The rear motor mounts of our folding drone are open box sections, and each needs its outer end closed. The same part should hold the front arm when the aircraft is folded.

Datum: the centre of the mount's end face, which is 93 mm wide and 82 mm high. It has four M3 threads, 10 mm deep, at ±17 mm across and ±30 mm up. The folded front arm is a 50 mm carbon tube. It passes 100 mm to one side of the datum, at mid-height, within 4° of square to the face, and arrives from that side.

Separate rubber lips will be glued over your part between 102 and 120 mm from the datum. They do the snapping, so your own opening must let the tube pass freely. The front arm's hinge carries its weight; you keep it from swinging and bouncing in a van. Outdoor use, -20 to 45 °C, 4,000 a year.

Closing the mount and catching the tube lie in one plane, so one flat moulding can do both. PA6-GF30 is stiff enough for the long reach, and 4,000 a year carries a mould.

The cap is a hollow tray 12 mm deep with 2.2 mm walls, open toward the mount. A solid plate of that depth would be heavy and would sink as it cools.

The outer walls alone would not close the mount. On the claw side the tray runs on past the mount's side wall, and a slot 9.8 mm deep and about 77 mm high would let rain into the box. So a rib crosses the tray, from the floor to the open rim and from long wall to long wall. Centred 45.5 mm from the datum, the rib lands on the mount's side wall, which is 2 mm thick. It is 1.5 mm thick at the floor, as a rib near the floor's own 2.2 mm would leave a sink mark outside, and narrows to 1.2 mm at the rim to leave the mould.

To one side it runs out into two prongs that end 120 mm from the centre. Between them lies a seat with 25 mm corner radii, which fits the 50 mm tube. The gap widens to about 59 mm at the mouth, so the tube passes and only the rubber lips grip it. The prongs stand above and below the tube and so also stop it bouncing.

Four bosses run the full depth around the screw holes. The screws clamp against solid columns and can't crush the tray. The edge away from the claw slopes in by 16 mm.

The part in CadQuery (millimetres):

```python
"""Cradle cap. Closes a rear motor mount; its claw steadies the folded front arm.

The origin is the centre of the mount's end face: y points up, z out of the mount, and the claw lies toward -x.
"""

import math
import cadquery as cq


def grid(x, y, x0=0):
    """The four corners of a pattern about (x0, 0)."""
    return [(x0 + i * x, k * y) for i in (-1, 1) for k in (-1, 1)]


def both(half):
    """A whole outline from its half on +y. A corner is (x, y) or (x, y, radius)."""
    return [*half, *((c[0], -c[1], *c[2:]) for c in reversed(half))]


MOUNT_W = 93
MOUNT_H = 82
CAP_SCREWS = grid(17, 30)
CAP_DEPTH = 12
CAP_WALL = 2.2
CLAW_Y = 100
CRADLE_PLAN = both([(MOUNT_W / 2, MOUNT_H / 2, 5), (-60, MOUNT_H / 2, 20), (-CLAW_Y - 20, 38, 3), (-CLAW_Y - 20, 29.5, 3), (26 - CLAW_Y, 23.4, 25)])


def outline(corners, z=0):
    """A closed wire through the corners, rounded where they have a radius."""
    points, runs = [cq.Vector(c[0], c[1], z) for c in corners], []
    for k, (corner, p) in enumerate(zip(corners, points)):
        a, b = (points[k - 1] - p).normalized(), (points[(k + 1) % len(points)] - p).normalized()
        r, half = corner[2] if len(corner) > 2 else 0, a.getAngle(b) / 2
        runs.append((p + a * (r / math.tan(half)), p + (a + b).normalized() * (r / math.sin(half) - r), p + b * (r / math.tan(half))) if r else (p,))
    edges = []
    for run, following in zip(runs, runs[1:] + runs[:1]):
        edges += [cq.Edge.makeThreePointArc(*run)] if len(run) > 1 else []
        edges.append(cq.Edge.makeLine(run[-1], following[0]))
    return cq.Wire.assembleEdges(edges)


def inset(corners, by, tighter=0):
    """The outline with its sides moved in, all alike or each by its own amount; outer radii shrink by tighter."""
    n = len(corners)
    by = by if isinstance(by, list) else [by] * n
    hand = math.copysign(1, sum(corners[k - 1][0] * c[1] - c[0] * corners[k - 1][1] for k, c in enumerate(corners)))
    inward = [cq.Vector(0, 0, hand).cross(cq.Vector(*corners[(k + 1) % n][:2]) - cq.Vector(*c[:2])).normalized() for k, c in enumerate(corners)]
    moved = []
    for k, c in enumerate(corners):
        a, b = inward[k - 1], inward[k]
        turn = a.cross(b).z
        r = max(c[2] - tighter * math.copysign(1, turn * hand), 0.3) if len(c) > 2 and c[2] else 0
        moved.append((c[0] + (by[k - 1] * b.y - by[k] * a.y) / turn, c[1] + (by[k] * a.x - by[k - 1] * b.x) / turn, r))
    return moved


def faceted(plan, levels, wall=0):
    """A cover's body, lofted through levels (z, how far each side stands in). With a wall: the room inside, open at the first level."""
    rows = [(z, by if isinstance(by, list) else [by] * len(plan)) for z, by in levels]
    if wall:
        def inner(k, side, z):
            (z0, a), (z1, b) = rows[k], rows[k + 1]
            slope = (b[side] - a[side]) / (z1 - z0)
            return a[side] + slope * (z - z0) + wall * math.hypot(1, slope)
        heights = [rows[0][0] - 1, *(z - 0.4 * wall for z, _ in rows[1:-1]), rows[-1][0] - wall]
        rows = [(z, [max(inner(i, side, z) for i in (k - 1, k) if 0 <= i < len(rows) - 1) for side in range(len(plan))]) for k, z in enumerate(heights)]
    return cq.Solid.makeLoft([outline(inset(plan, by, wall), z) for z, by in rows], True)


def peg(at, d, z0, z1, draft=1):
    """A boss or core pin, d across at z0 and narrowing toward z1."""
    h = abs(z1 - z0)
    return cq.Solid.makeCone(d / 2, d / 2 - h * math.tan(math.radians(draft)), h, cq.Vector(*at, z0), cq.Vector(0, 0, z1 - z0))


CRADLE_LEVELS = [(0, 0), (6, 0.2), (CAP_DEPTH, [0.5] * 9 + [16])]
RIB_X = 1 - MOUNT_W / 2  # the middle of the mount's side wall, which is 2 thick
RIB_PLAN = both([(RIB_X + 0.6, 40), (RIB_X - 0.6, 40)])  # at the rim; its ends run into the long walls
RIB_LEVELS = [(0, 0), (CAP_DEPTH - 1, -0.15)]  # thicker toward the floor, to leave the mould

cap = (
    cq.Workplane(obj=faceted(CRADLE_PLAN, CRADLE_LEVELS))
    .cut(cq.Workplane(obj=faceted(CRADLE_PLAN, CRADLE_LEVELS, CAP_WALL)))
    .union(cq.Workplane(obj=faceted(RIB_PLAN, RIB_LEVELS)))  # keeps rain out of the mount on the claw side
)
for at in CAP_SCREWS:
    cap = cap.union(cq.Workplane(obj=peg(at, 7.6, CAP_DEPTH - 1, 0)))
    cap = cap.cut(cq.Workplane(obj=peg(at, 3.7, 0, CAP_DEPTH, 0.6)))

result = cap
```
